Long aluminium rails are carried on a carbon boom by short saddles. The rails grow with heat and the boom doesn't, so each rail needs a fastener that holds it to the saddle yet lets it creep lengthwise.
- Each saddle is 30 mm long. The slot along its top is 10 mm wide for the first 3 mm of depth, then 16 mm wide down to 7.7 mm.
- The rail lies on the saddle. An M6 x 10 button-head screw comes through its wall, which is 3 to 3.2 mm thick.
- Travel needed: 3 mm each way, with no more than 0.1 mm of play up or sideways.
- Up to 40 N sideways. Some rails hang below their saddles, with about 3 N of weight on each.
- It gets no lubrication. 228 a year.

The screw must be tight while the rail stays free. So the neck is 3.05 mm tall, 0.05 mm more than the slot's lips: the rail clamps onto the neck and never pinches the saddle. The neck is 9.95 mm wide in the 10 mm slot, which keeps the rail in line.

Below it, a foot 15 mm wide and 4 mm thick reaches 2.5 mm under each lip. It ends 0.65 mm above the slot's floor, so it can't drag there.

A nut 14 mm long in a 30 mm saddle can move 8 mm each way before it reaches an end. The M6 thread runs through the full 7.05 mm, and the screw enters 7 mm at most, so it doesn't touch the floor either. I mill it in 303 stainless, which cuts freely and needs no plating that could wear off in the slot.

The part in CadQuery (millimetres):

```python
"""Slide nut. Screwed tight to a rail. Its neck is taller than the saddle's lips, so it holds the rail down and in line, and slides along."""

import cadquery as cq

SADDLE_SLOT = [(5, 0), (5, 3), (8, 3), (8, 7.7)]  # half width, depth
SLIDE_L, SLIDE_FOOT, SLIDE_FOOT_T, SLIDE_PLAY = 14, 15, 4, 0.05  # travels 8 each way; in 30 K a rail grows 2.7 against the carbon

SLIDE_NECK, SLIDE_NECK_H = 2 * SADDLE_SLOT[1][0] - SLIDE_PLAY, SADDLE_SLOT[1][1] + SLIDE_PLAY

result = (
    cq.Workplane("XY")
    .rect(SLIDE_NECK, SLIDE_L)
    .extrude(-SLIDE_NECK_H)
    .union(
        cq.Workplane("XY", origin=(0, 0, -SLIDE_NECK_H))
        .rect(SLIDE_FOOT, SLIDE_L)
        .extrude(-SLIDE_FOOT_T)
    )
    .cut(cq.Workplane("XY").circle(6 / 2).extrude(-(SLIDE_NECK_H + SLIDE_FOOT_T)))
)
```
